A toy warrior's head carries a gold ear block with an upright horn on its left side. Design that piece. The datum is the neck's axis at chin height.

Requirements:
- It sits against a round helmet: radius about 24 mm at ear height, 25 to 25.8 at the brow (24 to 34 high), and 24.2 above that.
- The helmet's 1.6 mm wall has a window centred 20 mm high. It reaches from 1.55 mm ahead of the axis to 4.55 behind, and is 4.3 high at the axis, its flanks closing by 3° toward both ends.
- The horn stands free of the skull and ends below 65 mm. Nothing reaches more than 38 mm from the axis.
- No sharp point or edge: the user is a child of five.
- The toy may be lifted by the horn's tip, 5.5 N.
- The ear must not turn on the head.
- 100,000 a year.

The ear must look solid, stay blunt and hold on one window. I mould it in ABS, which takes gold paint and glue, and pull it sideways. It is hollow toward the head, where the opening is hardly seen, so most outer walls stay near 1.6 mm and do not sink. Two places still can. Behind its rings the horn's root is drawn 3.5 mm thick. Before the mould is made, the hollow there must become 3.1 mm deep instead of 1.2, and begin 29.3 mm high instead of 31.5. That leaves 1.6 mm, which the lift of 5.5 × 34 = 187 N mm loads to about 12 MPa. The solid peg may also draw in the wall on which it stands, mostly under the round boss; the first mouldings must show whether the paint hides it.

One peg of 6 × 4.2 mm fills the window and is glued. As it is not round, it keys the ear. The worst pull acts 43.5 mm above it: 5.5 × 43.5 = 239 N mm, or 14 MPa in the peg even without help from the ear's seat on the helmet. The peg stands at least 1 mm clear of the ear's front wall, so the mould needs no thin fin of steel between them.

The inner side follows the helmet with a 0.1 mm gap. Above it the horn leans away from the skull. Its tip, 63.5 mm high, is still about 6 × 3.6 mm, with a 2.2 mm radius on its outer edges.

The part in build123d (millimetres):

```python
"""Left ear. Ear block and horn, hollow toward the head."""

import math
from build123d import *

WALL = 1.6
DRAFT, PIN_DRAFT, SHUT_OFF = 1.2, 0.6, 3  # degrees on walls; on bosses and ribs; on edges along which the mould's halves shut
PLAY = 0.1  # a side, between pieces that nest
SIDE, FRONT, PLAN = Plane.YZ, Plane.XZ, Plane.XY


def tan(angle):
    return math.tan(math.radians(angle))


def polar(radius, angle, centre=(0, 0)):
    return centre[0] + radius * math.cos(math.radians(angle)), centre[1] + radius * math.sin(math.radians(angle))


def rect(u0, u1, v0, v1, radius=0):
    return [(u0, v0, radius), (u1, v0, radius), (u1, v1, radius), (u0, v1, radius)]


def turned(points, angle, to=(0, 0)):
    return [(*polar(math.hypot(p[0], p[1]), angle + math.degrees(math.atan2(p[1], p[0])), to), *p[2:]) for p in points]


def outline(points, inset=0.0):
    """A closed wire through corners (u, v) or (u, v, radius), moved in by inset."""
    spots = [Vector(p[0], p[1]) for p in points]
    turn = math.copysign(1, sum(a.cross(b).Z for a, b in zip(spots, spots[1:] + spots[:1])))
    corners = []
    for k, (spot, point) in enumerate(zip(spots, points)):
        come, go = (spot - spots[k - 1]).normalized(), (spots[(k + 1) % len(spots)] - spot).normalized()
        inward = Vector(-come.Y - go.Y, come.X + go.X) * turn
        tip = spot + inward * (inset / (1 + come.dot(go)))
        if len(point) < 3 or not point[2]:
            corners.append((tip,))
            continue
        radius = max(point[2] - inset * math.copysign(1, come.cross(go).Z * turn), 0.2)
        half = math.acos(come.dot(go)) / 2
        leg = radius * math.tan(half)
        corners.append((tip - come * leg, tip + (go - come).normalized() * radius * (1 / math.cos(half) - 1), tip + go * leg))
    edges = []
    for corner, following in zip(corners, corners[1:] + corners[:1]):
        if len(corner) == 3:
            edges.append(Edge.make_three_point_arc(*corner))
        edges.append(Edge.make_line(corner[-1], following[0]))
    return Wire(edges)


def pad(points, plane, base, top, edge=0.0, inset=0.0, draft=DRAFT):
    """An outline drawn from base to top with draft, its far edge rounded."""
    wires = [plane * Pos(0, 0, h) * outline(points, inset + abs(h - base) * tan(draft)) for h in (base, top)]
    solid = Solid.make_loft(wires, ruled=True)
    if edge > 0.05:
        solid = solid.fillet(edge, [e for e in solid.edges() if abs(plane.to_local_coords(e @ 0.5).Z - top) < 1e-4])
    return solid


def shell_pad(points, plane, high, edge, inset=0.0, base=0.0, draft=DRAFT):
    """A half shell's outside; with inset, its room, which runs out past the parting."""
    side = math.copysign(1, high - base)
    return pad(points, plane, base - side * (inset > 0), high - side * inset, max(edge - inset, 0), inset, draft)


def post(at, d, plane, base, top, draft=PIN_DRAFT):
    """A round boss or core pin, d across at base and narrowing toward top."""
    foot = Plane(plane.from_local_coords((*at, base)), plane.x_dir, plane.z_dir * math.copysign(1, top - base))
    high = abs(top - base)
    return Solid.make_cone(d / 2, d / 2 - high * tan(draft), high, foot) if draft else Solid.make_cylinder(d / 2, high, foot)


def lathe(profile, plane=PLAN, at=(0, 0), start=0, arc=360):
    """A profile of (radius, height) corners, turned about the plane's normal."""
    face = Rot(0, 0, start) * (Plane.XZ * Face(outline(profile)))
    return plane * Pos(*at) * Solid.revolve(face, arc, Axis.Z)


def prism(points, plane, base, top, inset=0.0):
    return Solid.extrude(plane * Pos(0, 0, base) * Face(outline(points, inset)), plane.z_dir * (top - base))


def join(*shapes):
    add(list(shapes), clean=False)


def cut(*shapes):
    add(list(shapes), clean=False, mode=Mode.SUBTRACT)


JAW_R, CHEEK_R, BROW_R, SKULL_R = 21.5, 24, 25.8, 24.2
BROW_Z, CROWN_Z = (24, 34), 52
EAR_PEG_Y, EAR_PEG_Z, EAR_PEG_HALF = (-1.5, 0, 4.5), 20, 2.1
EAR_PEG = [(y, EAR_PEG_Z - s * (EAR_PEG_HALF - abs(y) * tan(SHUT_OFF))) for s in (1, -1) for y in EAR_PEG_Y[::s]]


def helmet_profile(inset=0.0):
    w, (low, high) = inset, BROW_Z
    brow = [(CHEEK_R, low), (BROW_R - 0.8, low + 0.1), (BROW_R, high), (SKULL_R, high + 0.2)] if not inset else [(CHEEK_R - w + 0.6, high)]
    return [(0, w - 0.8), (JAW_R - w, w + 0.9), (CHEEK_R - w, 15, 20), *brow, (SKULL_R - 1.5 - w, CROWN_Z - 2.5 - w, 16.5 - w), (2.5, CROWN_Z + 0.25 - w),
            (0, CROWN_Z + 0.25 - w)]


EAR, EAR_X = [(-4.5, 11, 2.5), (3, 11, 2.5), (10.5, 19, 2.5), (10.5, 29.5, 2.5), (-5.5, 29.5, 2.5)], 34
HORN_X = 29
HORN_ROOT = [(-3.5, 27, 2.4), (7.5, 27, 2.4), (8.5, 41, 2.4), (-3, 41, 2.4)]
HORN, HORN_OUT = [(-4.5, 38, 2.6), (9, 38, 2.6), (5.4, 63.5, 2.5), (-0.6, 63.5, 2.5)], 36.2
HORN_LEAN = [(18, 28.8), (HORN_X, 29.2), (HORN_X, 40), (32.8, 65), (18, 65)]  # x, z of the gap between head and horn
HORN_ROOM = [(-1, 31.5, 1.5), (5.5, 31.5, 1.5), (6.8, 41, 1.5), (3.9, 61.5, 1.2), (0.9, 61.5, 1.2), (-2.3, 41, 1.5)]
HORN_RINGS, HORN_LINES = (31.5, 33.5, 35.5), ((43, 15), (59, 0))  # heights; heights and slopes
EAR_BOSS, EAR_SLOTS, EAR_LINES = (3, 20), (15, 17.5, 20, 22.5, 25), (90, 240)  # the lines run out from the boss


def ear_bodies(inset=0.0):
    return [shell_pad(EAR, SIDE, EAR_X, 1.8, inset, 20), shell_pad(HORN_ROOT, SIDE, EAR_X - 0.3, 2, inset, HORN_X),
            shell_pad(HORN, SIDE, HORN_OUT, 2.2, inset, HORN_X)]


def round_helmet(grow):
    return lathe([(r + grow * bool(r), *rest) for r, *rest in helmet_profile()], start=180)


horn_room = shell_pad(HORN_ROOM, SIDE, HORN_OUT - WALL, 0.6, base=HORN_X - 1)
with BuildPart() as ear:
    join(*ear_bodies(), post(EAR_BOSS, 5, SIDE, EAR_X - 1, EAR_X + 1.8, 3))
    cut(*[pad(rect(-9, 12, z - 0.3, z + 0.3), SIDE, HORN_X - 1, 38, draft=-2) - ear_bodies(0.3)[1] for z in HORN_RINGS])
    cut(*[pad(turned(rect(-12, 12, -0.25, 0.25), slope, (2, z)), SIDE, HORN_X - 1, 38, draft=-2) - ear_bodies(0.3)[2] for z, slope in HORN_LINES])
    cut(*[pad(rect(-7, -3, z - 0.4, z + 0.4), SIDE, 27, 36, draft=-1) - ear_bodies(0.3)[0] for z in EAR_SLOTS])
    cut(*[prism(turned(rect(3, 8.2, -0.25, 0.25), way, EAR_BOSS), SIDE, EAR_X - 0.3, 36) for way in EAR_LINES])
    cut(prism(HORN_LEAN, FRONT, -15, 15))
    cut(ear_bodies(WALL)[0], horn_room - pad(rect(-9, 12, 30, 40), SIDE, HORN_X + 1.2, 40, draft=-DRAFT), post(EAR_BOSS, 2.4, SIDE, EAR_X + 0.3, 38, -3))
    cut(round_helmet(PLAY))
    join(pad(EAR_PEG, SIDE, EAR_X - 0.8, 21.5, draft=PIN_DRAFT, inset=-0.08))

result = ear.part
```
